This shaft carries a generator's 170 kg rotor at 1,500 rpm and takes 860 N m, or 945 for an hour, from a coupling hub at one end; the other end runs in a 6310 ball bearing, 50 mm bore and 27 wide. Along its axis from the engine's housing face, the bores to fill are: three coupling discs 70.1 mm, from -39.6 to -35, which the shaft centres; hub 70 mm, from -35 to 60; fan 75 mm, 60.5 to 140; main core 80 mm, 270 to 590; exciter 65 mm, 712 to 767; diode carrier 62 mm, 792 to 801.5; bearing 847 to 874. Hub and fan have keyways for 20 x 12 x 56 keys, the air gap round the core is 1.5 mm, and 300 are needed a year.

Everything slides on from one end or the other, so the diameters fall both ways from a 90 mm collar between fan and core. Fan and hub come from the drive end; core, exciter, carrier and bearing from the rear, each up to its own shoulder.

C45 is ample. Even if the keyway left only a 62.5 mm round of the 70 mm seat, torsion there would be 16 x 945,000 / (3.14 x 62.5³) = 20 MPa. Sag matters more, because of the air gap. Even if the shaft were 62 mm thick throughout, 170 kg midway between supports 900 mm apart would bend it by 0.17 mm.

The core needs no key. Its seat is 0.09 mm oversize, and over 320 mm of length a grip of 2.5 MPa already holds the torque. Hub and fan get keyways 7.5 mm deep.

The shaft is turned between centres, and the seats are ground on the same centres so that they run true. Each has a lead-in and a relief at its shoulder. A circlip groove holds the bearing, and the rotor is balanced later.

The part in CadQuery (millimetres):

```python
"""Rotor shaft."""

import cadquery as cq

PRESS, TIGHT = 0.04, 0.09  # interference of pressed seats, and of large or rough ones
CORE_X = 270
CORE_L = 320
HUB_SEAT, FAN_BORE, COLLAR_D, CORE_SEAT, NECK_D, EXCITER_SEAT, CARRIER_SEAT = 70, 75, 90, 80, 74, 65, 62
SHAFT_X, CIRCLIP_GROOVE, CIRCLIP_SLOT = (-46, 881), 47, 2.15  # circlip DIN 471 50 x 2
HUB_END = 60
ROTOR_FAN_X = (70, 140)
KEY_L = 56
KEY_W = 20
KEY_DEPTH = 7.5
KEYS = [(15, HUB_SEAT), (104, FAN_BORE)]
EXCITER_X = 712
RECTIFIER_X = 792
BEARING_X = 847
BEARING_BORE = 50
BEARING_W = 27


def turned(profile):
    """Revolves a profile of (place along the axis, radius)."""
    return cq.Workplane("XY").polyline(profile).close().revolve(360, (0, 0, 0), (1, 0, 0))


SHAFT_SEATS = [  # free end, shoulder, diameter: hub, fan, main core, exciter, rectifier, bearing (k5)
    (SHAFT_X[0], HUB_END, HUB_SEAT + PRESS), (HUB_END, ROTOR_FAN_X[1], FAN_BORE + TIGHT), (CORE_X + CORE_L + 2, CORE_X, CORE_SEAT + TIGHT),
    (RECTIFIER_X, EXCITER_X, EXCITER_SEAT + TIGHT), (BEARING_X, RECTIFIER_X, CARRIER_SEAT + TIGHT), (SHAFT_X[1], BEARING_X, BEARING_BORE + 0.01)]


def shaft_outline():
    """Each ground seat has a lead-in at its free end and a relief at its shoulder."""
    def seat(free, shoulder, diameter):
        way, r = 1 if shoulder > free else -1, diameter / 2
        return [(free, r - 0.5), (free + way * 2, r), (shoulder - way * 4, r), (shoulder - way * 3, r - 0.3), (shoulder, r - 0.3)][::way]

    hub, fan, core, *rear = [seat(*row) for row in SHAFT_SEATS]
    return hub + fan + [(ROTOR_FAN_X[1], COLLAR_D / 2), (CORE_X, COLLAR_D / 2)] + core + [(core[-1][0] + 10, NECK_D / 2), (EXCITER_X, NECK_D / 2)] + sum(rear, [])


def centre_hole(end, way):
    """DIN 332 A 4."""
    return [(end, 0), (end, 4.25), (end + way * 3.9, 2), (end + way * 8, 2), (end + way * 9.2, 0)]


groove = BEARING_X + BEARING_W
shaft = turned([(SHAFT_X[0], 0), *shaft_outline(), (SHAFT_X[1], 0)])
shaft = shaft.cut(turned([
    (groove, CIRCLIP_GROOVE / 2), (groove + CIRCLIP_SLOT, CIRCLIP_GROOVE / 2),
    (groove + CIRCLIP_SLOT, BEARING_BORE), (groove, BEARING_BORE)]))
for end, way in zip(SHAFT_X, (1, -1)):
    shaft = shaft.cut(turned(centre_hole(end, way)))
for x, seat in KEYS:
    keyway = (
        cq.Workplane("XY", origin=(x, 0, seat / 2 - KEY_DEPTH))
        .slot2D(KEY_L, KEY_W)
        .extrude(seat / 2 + KEY_DEPTH)
    )
    shaft = shaft.cut(keyway)

result = shaft
```
